- Insulating body for four pole contacts between two 100 A busbar lengths. It stays in one casing; the next pushes on from +x. 3,000 a year.
- Datums: joint middle (x), casings' inner front (y, rearward), mid-height (z).
- Blades 10 x 3 enter from both ends, centred at y 13.7, z ±6.5 and ±19.5; tips at x ±27.
- Per pole: two jaws 91 x 12 with spring clips, within 4.8 mm of blade centre in height, y 7.7 to 24.1. Empty jaws need holding 3.3 mm apart at x ±22.
- Casings: 0.8 sheet, 75.4 high inside. Windows 12 long, from 32.5 mm off mid-height to the corner: x ±42 above, ±20 below.
- Insulator rims at x ±52 press 6 mm foam to 4.
- A lid closes the back at y 25.2.
- Jointing pushes with 187 N; in a 1.4 kA fault (2.1 kA peak) poles repel with up to 68 N/m.
- 500 V, 6 kV impulse, IP55, V0, 35 C.

Live contacts must be walled off from each other and sealed at both ends and the back. PC V0 insulates and can be welded ultrasonically to a lid of the same plastic. The block is injection moulded, with two slides for the blade slots.

- **Length:** rims at ±52 mm less 4 mm of pressed foam put the end faces at ±48.
- **Pockets:** four, 11 mm high at a 13 mm pitch, leave 2 mm walls between poles. Spread clips take 9.6 mm, so with both blades in their force stays off the plastic.
- **Posts:** pointed posts 3.3 mm thick part each pair of jaws as it is loaded and hold the empty end open.
- **Fixing:** two solid lugs take the jointing push into the block's own casing. On the other side two detents click into the next one. Each sits on a 24 mm arm, 2 mm thick; a 1.3 mm lift, 14.4 mm from its root, strains it by about 3 x 2 x 1.3 / (2 x 14.4²) = 1.9%.
- **Nose:** the flange runs 6 mm past the body, bevelled to lead the next casing on.

The walls' strength in a fault is to be tested.

CAD program (CadQuery, mm):

```python
"""Junction block. y = 0 lies 17.2 mm behind the casings' inner front."""

from math import radians, tan
import cadquery as cq

HEIGHT = 92
DEPTH = 27.5
TOP, BACK = HEIGHT / 2, 9.5
WEB = BACK - DEPTH
SHOULDER = 38.5
SHEET = 0.8
WALL = 2
DRAFT = 0.6
PLAY = 0.3
WEB_IN = WEB + SHEET
INSIDE = SHOULDER - SHEET - PLAY
POLE_PITCH = 13
POLES = {net: (1.5 - i) * POLE_PITCH for i, net in enumerate(["N", "L1", "L2", "L3"])}
GUIDE_L, GUIDE_H = 4, 1.5  # lead-in of the flange's nose
KEYS = [(42, 1), (20, -1)]
KEY_L = 12
KEY_Z = 32.5
BLADE_Y = -3.5
BLADE_W = 10
BLADE_T = 3
FACE_X = 52
POCKET_H = POLE_PITCH - WALL
BODY_Z = 2 * POLE_PITCH + WALL / 2
FOAM_GAP = 4
JAW_W = 12
FLARE = 20
BLOCK_X = FACE_X - FOAM_GAP
FLOOR_Y = BLADE_Y - JAW_W / 2 - PLAY
LID_Y = 8
KEY_H, ARM_L, SLIT, DETENT_ANGLE, NOSE_X, NOSE_H = 1.3, 24, 1.5, 30, 54, 0.9
POST_X = 22
POST_L = 3
POST_H = 3.3
SIDES = (1, -1)


def upright(y):
    """The plane (x, z) at y; it faces the front."""
    return cq.Workplane("XZ", origin=(0, y, 0))


def rearward(y):
    """The plane (z, x) at y; it faces the back."""
    return cq.Workplane("ZX", origin=(0, y, 0))


def level(z):
    return cq.Workplane("XY", origin=(0, 0, z))


def pad(x, y, z):
    """The box that spans x, y and z."""
    spans = (x, y, z)
    size = [abs(b - a) for a, b in spans]
    return cq.Workplane("XY").box(*size).translate(tuple((a + b) / 2 for a, b in spans))


def about(middle, size):
    return middle - size / 2, middle + size / 2


def both_sides(half):
    return [(u, -v) for u, v in reversed(half)] + half


parting, edge = WEB_IN + WALL, INSIDE - PLAY
lid_z = BODY_Z - (LID_Y - parting) * tan(radians(DRAFT))
block = (
    cq.Workplane("YZ")
    .polyline([(parting, -BODY_Z), (LID_Y, -lid_z), (LID_Y, lid_z), (parting, BODY_Z)])
    .close()
    .extrude(BLOCK_X, both=True)
)

# the flange's nose leads the next channel on, up and across
flange = (
    upright(parting)
    .polyline(both_sides([(NOSE_X, edge - GUIDE_H), (NOSE_X - GUIDE_L, edge), (-BLOCK_X, edge)]))
    .close()
    .extrude(WALL)
)
nose = (
    cq.Workplane("XY")
    .polyline([(BLOCK_X, WEB_IN), (NOSE_X, WEB_IN), (NOSE_X, WEB_IN + NOSE_H)])
    .close()
    .extrude(TOP, both=True)
)
block = block.union(flange).cut(nose)

hollow = (
    rearward(WEB_IN)
    .rect(2 * (BODY_Z - WALL), 2 * (BLOCK_X - WALL))
    .extrude(FLOOR_Y - WALL - WEB_IN, taper=DRAFT)
)
pockets = (
    upright(LID_Y)
    .pushPoints([(0, z) for z in POLES.values()])
    .rect(2 * (BLOCK_X - WALL), POCKET_H)
    .extrude(LID_Y - FLOOR_Y, taper=DRAFT)
)
slots = (
    cq.Workplane("YZ")
    .pushPoints([(BLADE_Y, z) for z in POLES.values()])
    .rect(BLADE_W + 2 * PLAY, BLADE_T + 2 * PLAY)
    .extrude(BLOCK_X, both=True)
)
block = block.cut(hollow).cut(pockets).cut(slots)

# pointed posts part a sprung pair of jaws as it goes in, and keep it open
post_points = [(z, side * POST_X) for z in POLES.values() for side in SIDES]
post_top = JAW_W - WALL
narrowing = 2 * post_top * tan(radians(DRAFT))
posts = (
    rearward(FLOOR_Y)
    .pushPoints(post_points)
    .rect(POST_H, POST_L)
    .extrude(post_top, taper=DRAFT)
)
points = (
    rearward(FLOOR_Y + post_top)
    .pushPoints(post_points)
    .rect(POST_H - narrowing, POST_L - narrowing)
    .extrude(WALL, taper=FLARE)
)
block = block.union(posts).union(points)

for x, side in KEYS:  # a lug in its own channel, a sprung detent for the next one
    key_z, tip = (side * (KEY_Z + PLAY), side * edge), x + KEY_L / 2
    key_w = key_z[1] - key_z[0]
    flange_y = (WEB_IN, parting)
    block = (
        block.union(pad(about(-x, KEY_L - PLAY), (WEB_IN - KEY_H, WEB_IN), key_z))
        .cut(pad((tip - ARM_L, tip + SLIT), flange_y, (key_z[0] - side * SLIT, key_z[0])))
        .cut(pad((tip, tip + SLIT), flange_y, key_z))
    )
    left, right = about(x, KEY_L - PLAY)
    slope = KEY_H / tan(radians(DETENT_ANGLE))
    detent = (
        level(key_z[0])
        .polyline([
            (left, WEB_IN),
            (left + slope, WEB_IN - KEY_H),
            (right - slope, WEB_IN - KEY_H),
            (right, WEB_IN),
        ])
        .close()
        .extrude(key_w)
    )
    # its ramp starts behind the flange's face
    ramp_y = WEB_IN + SHEET
    ramp = (
        level(key_z[0])
        .polyline([
            (tip, ramp_y),
            (tip - BLADE_T / tan(radians(DETENT_ANGLE)), ramp_y - BLADE_T),
            (tip, ramp_y - BLADE_T),
        ])
        .close()
        .extrude(key_w)
    )
    block = block.union(detent).cut(ramp)

result = block
```
